Fingers turn this knob to set an air cylinder's speed, and the setting must hold under vibration at each sixth of a turn. Heights count from the base of a fixed brass hexagon, 6 mm across flats and 6.3 mm over its corners, which ends at 2.7 mm together with the spindle inside it. The needle to be turned ends in a knurled stub of 2.03 mm diameter, from 3.0 to 4.8 mm with a 0.3 mm chamfer on its end, and rises 2 mm over eight turns; a neighbouring resin elbow has its face at −0.1 mm and leaves a round space of 9.6 mm. With two to a cylinder, 100,000 are needed a year.

Acetal is springy and slides well on metal, so knob and detent can be one moulding. A 4 mm hub, with the cap above it, grips the needle's knurl over 1.35 mm, which is its 1.8 mm less chamfers of 0.15 and 0.3 mm, and stays 0.3 mm clear of the spindle when the needle is shut.

The skirt surrounds the hexagon. Two slits free one panel, 2 mm wide and 3.8 mm long, whose pad stands 0.2 mm into the flats' path. The panel is 0.7 mm thick at its root, and the hexagon pushes on the pad's upper edge, 3.2 mm below. At rest the panel strains by about 1.5 × 0.7 × 0.2 / 3.2² = 2.1%. Acetal relaxes under such a strain, so the click must be tested after ageing. The pad is at the skirt's lower edge and still meets the hexagon after 2 mm of rise.

A window in the cap lets a mould blade form the pad's back, so no side slide is needed. Two pairs of ribs, 9.2 mm over all, give the fingers grip and leave 0.2 mm to the elbow.

CAD program (FreeCAD, mm):

```python
"""Knob. Pressed flush on the needle's knurl. One panel of its skirt is a pawl, which clicks on to a flat of the keeper at each sixth of a turn.

The keeper is the brass hexagon, with its base at z = 17; the stem is the spindle inside it. The knob is drawn as it sits when the needle is shut.
"""

import FreeCAD as App
import Part
from FreeCAD import Vector
from math import cos, radians, sin, tan

EDGE = 0.3  # chamfer on mouths and ends
FINE_EDGE = 0.15  # the same on narrow lands and small pieces
STEM_TOP = 19.7
KEEPER_AF, KEEPER_D = 6, 6.3  # across flats and turned corners
STUB_D, STUB_Z, NEEDLE_TOP = 2, STEM_TOP + 0.3, 21.8  # knurled for the knob, whose hub clears the stem when the needle is shut
KNOB_Z, KNOB_D, KNOB_CAP_T = 17.1, 7.9, 0.9
KNOB_CAP_Z = NEEDLE_TOP - KNOB_CAP_T
GRIP_D, GRIP_SPAN, RIB_D, RIB_W, RIB_Z = 9, 56, 9.2, 1.1, 17.5  # two grips, each a pair of ribs joined at the far end
KNOB_BORE, KNOB_HUB_D, WINDOW_HUB_D, KNOB_DRAFT = KEEPER_D + 0.3, 4, 4.4, 0.6
PAWL_W, PAWL_SLIT, PAWL_PRELOAD, PAD_L = 2, 0.8, 0.2, 0.6


def pawl_window():
    """The way of the blade that forms the back of the pawl's pad."""
    base, height = Vector(0, 0, KNOB_Z + PAD_L), NEEDLE_TOP - KNOB_Z - PAD_L
    window = Part.makeCylinder(knob_bore(KNOB_Z + PAD_L) / 2, height, base)
    window = window.cut(Part.makeCylinder(WINDOW_HUB_D / 2, height, base))
    return window.common(Part.makeBox(KNOB_BORE, PAWL_W, NEEDLE_TOP, Vector(0, -PAWL_W / 2, 0)))


def knob_bore(z):
    return KNOB_BORE - 2 * (z - KNOB_Z) * tan(radians(KNOB_DRAFT))


draft, pad = KNOB_BORE - knob_bore(KNOB_CAP_Z), KEEPER_AF / 2 - PAWL_PRELOAD
rib_x = (RIB_D - RIB_W) / 2 * sin(radians(GRIP_SPAN / 2))
rib_y = (RIB_D - RIB_W) / 2 * cos(radians(GRIP_SPAN / 2))

# Cap, with the far ends of the grips
cap_base = Vector(0, 0, KNOB_CAP_Z)
grips = Part.makeCylinder(GRIP_D / 2, KNOB_CAP_T, cap_base).common(
    Part.makeBox(2 * rib_x, GRIP_D + EDGE, KNOB_CAP_T, Vector(-rib_x, -(GRIP_D + EDGE) / 2, KNOB_CAP_Z))
)
cap = Part.makeCylinder((KNOB_D + draft) / 2, KNOB_CAP_T, cap_base)

# Hub and skirt
hub = Part.makeCylinder(KNOB_HUB_D / 2, KNOB_CAP_Z - STUB_Z, Vector(0, 0, STUB_Z))
skirt_base, skirt_h = Vector(0, 0, KNOB_Z), KNOB_CAP_Z - KNOB_Z
skirt = Part.makeCone(KNOB_D / 2, (KNOB_D + draft) / 2, skirt_h, skirt_base)
skirt = skirt.cut(Part.makeCone(KNOB_BORE / 2, (KNOB_BORE - draft) / 2, skirt_h, skirt_base))
knob = cap.multiFuse([grips, hub, skirt]).removeSplitter()

# Bore for the needle, with its chamfered mouth
knob = knob.cut(Part.makeCylinder(STUB_D / 2, NEEDLE_TOP - STUB_Z, Vector(0, 0, STUB_Z)))
knob = knob.cut(Part.makeCone(STUB_D / 2 + FINE_EDGE, STUB_D / 2, FINE_EDGE, Vector(0, 0, STUB_Z)))

# Ribs, drafted towards their lower ends
rib_h = NEEDLE_TOP - RIB_Z
rib_end = RIB_W / 2 - rib_h * tan(radians(KNOB_DRAFT))
ribs = [
    Part.makeCone(rib_end, RIB_W / 2, rib_h, Vector(x, y, RIB_Z))
    for x in (-rib_x, rib_x)
    for y in (-rib_y, rib_y)
]

# Pad of the pawl
pad_points = [
    (pad + EDGE, KNOB_Z),
    (KNOB_BORE / 2 + EDGE, KNOB_Z),
    (KNOB_BORE / 2 + EDGE, KNOB_Z + PAD_L),
    (pad, KNOB_Z + PAD_L),
    (pad, KNOB_Z + EDGE),
    (pad + EDGE, KNOB_Z),
]
pad_section = Part.Face(Part.makePolygon([Vector(x, PAWL_W / 2, z) for x, z in pad_points]))
pawl_pad = pad_section.extrude(Vector(0, -PAWL_W, 0))
knob = knob.multiFuse(ribs + [pawl_pad]).removeSplitter()

# Slits beside the pawl, and the window behind it
for way in (-1, 1):
    y = way * (PAWL_W + PAWL_SLIT) / 2 - PAWL_SLIT / 2
    knob = knob.cut(Part.makeBox(RIB_D / 2, PAWL_SLIT, KNOB_CAP_Z - KNOB_Z, Vector(WINDOW_HUB_D / 2, y, KNOB_Z)))
knob = knob.cut(pawl_window())

result = knob.removeSplitter()
Part.show(result)
```
